When users push a halogen lamp into an instrument from the front, its ceramic socket should snap home and stay there; a firm pull should free it, without tools.

The socket is a cylinder, 17 mm in diameter and 9 mm long, lying across the direction of insertion. Call its axis the origin. A steel partition stands 24 mm behind it and has one M3 thread level with the axis. The lamp's own slot ends where the socket reaches the origin, so the part must keep pressing the socket backward against that end. It must also guide a socket that arrives a few millimetres high or low.

The lamp gives off 20 W close by, so plastics are out. It is changed perhaps a few times a year. 1,000 instruments a year, one in each.

Heat and repeated snapping point to spring steel: 0.4 mm stainless 301 strip, 8 mm wide, so that it lies within the socket's length. It is laser-cut and formed into a U with two arms, and one screw holds its foot on the partition.

Each arm has a vee that slopes at 20°. Its front flank touches the socket ahead of the axis and so pushes it backward, onto the end of the lamp's slot.

Each arm is bent inward by 3° at the foot. Arms that stood square on it would only touch the socket, with no preload, and wouldn't press it backward. The bend is 1.4 mm at the flank, 27 mm from the foot, and gives 1.8 N from each arm; the 20° flanks turn this into a backward push of about 1.3 N in all.

The throat in front is about 11.6 mm wide while the clip is empty. To pass 17 mm each arm opens by 2.7 mm; over a free length of 29 mm that makes 3 x 193,000 x 0.4 x 2.7/(2 x 29²) = 372 MPa, low for this steel.

The tips flare to about 24 mm apart, and catch a socket that comes in up to 3.5 mm off-centre.

CAD program (build123d, mm):

```python
"""Socket clip. About the socket's axis, with its foot on the partition. The front flanks of its vees carry the socket, and keep the lamp at the end of its slot. It is drawn free; the socket spreads its arms."""

import math
from build123d import *

CLEAR_M3 = 3.4
PARTITION_Y = 139
LIGHT_Y = 115
SOCKET_D = 17
CLIP_T = 0.4
SOCKET_CLIP_W, SOCKET_CLIP_VEE, SOCKET_CLIP_YS, SOCKET_CLIP_LEAD = 8, 20, (-5.5, 0.5, 6.5), (-13, 14)  # width; slope and corners of the vee; end of the lead-in
SOCKET_CLIP_BEND = 3  # each arm leans inward from the foot by this angle, and so presses the socket
CUT = Mode.SUBTRACT


def front(y):
    """Looks at the viewer, with x and z on it."""
    return Plane.XZ.offset(-y)


def side(x):
    """Looks to the right, with y and z on it."""
    return Plane.YZ.offset(x)


def discs(plane, points, d):
    with BuildSketch(plane) as sketch:
        with Locations(*points):
            Circle(d / 2)
    return sketch.sketch


def fold(plane, points, t, inside=1):
    """The section of a folded sheet, from the corners of its middle line; the inside radius is in thicknesses."""
    with BuildSketch(plane) as sketch:
        with BuildLine():
            FilletPolyline(*points, radius=(inside + 0.5) * t)
        trace(line_width=t)
    return sketch.sketch


def push(sketch, plane, depth, mode=Mode.ADD):
    """Extrudes a sketch along its plane's normal."""
    extrude(sketch, amount=abs(depth), dir=plane.z_dir * math.copysign(1, depth), mode=mode)


def rounds(plane, points, d, depth, mode=Mode.ADD):
    push(discs(plane, points, d), plane, depth, mode)


def holes(plane, points, d, depth):
    rounds(plane, points, d, depth, CUT)


foot, vee = PARTITION_Y - LIGHT_Y - CLIP_T / 2, math.radians(SOCKET_CLIP_VEE)
throat, ridge = ((SOCKET_D + CLIP_T) / 2 / math.cos(vee) + y * math.tan(vee) for y in SOCKET_CLIP_YS[:2])
arm = [SOCKET_CLIP_LEAD, *zip(SOCKET_CLIP_YS, (throat, ridge, throat)), (foot, throat)]
lean = math.radians(SOCKET_CLIP_BEND)  # turns the arm about its corner with the foot
arm = [(foot + (y - foot) * math.cos(lean) - (z - throat) * math.sin(lean), throat + (y - foot) * math.sin(lean) + (z - throat) * math.cos(lean)) for y, z in arm]
with BuildPart() as clip:
    push(fold(side(-SOCKET_CLIP_W / 2), [*arm, *((y, -z) for y, z in arm[::-1])], CLIP_T, inside=4), side(0), SOCKET_CLIP_W)
    holes(front(foot + CLIP_T), [(0, 0)], CLEAR_M3, 2 * CLIP_T)

result = clip.part
```
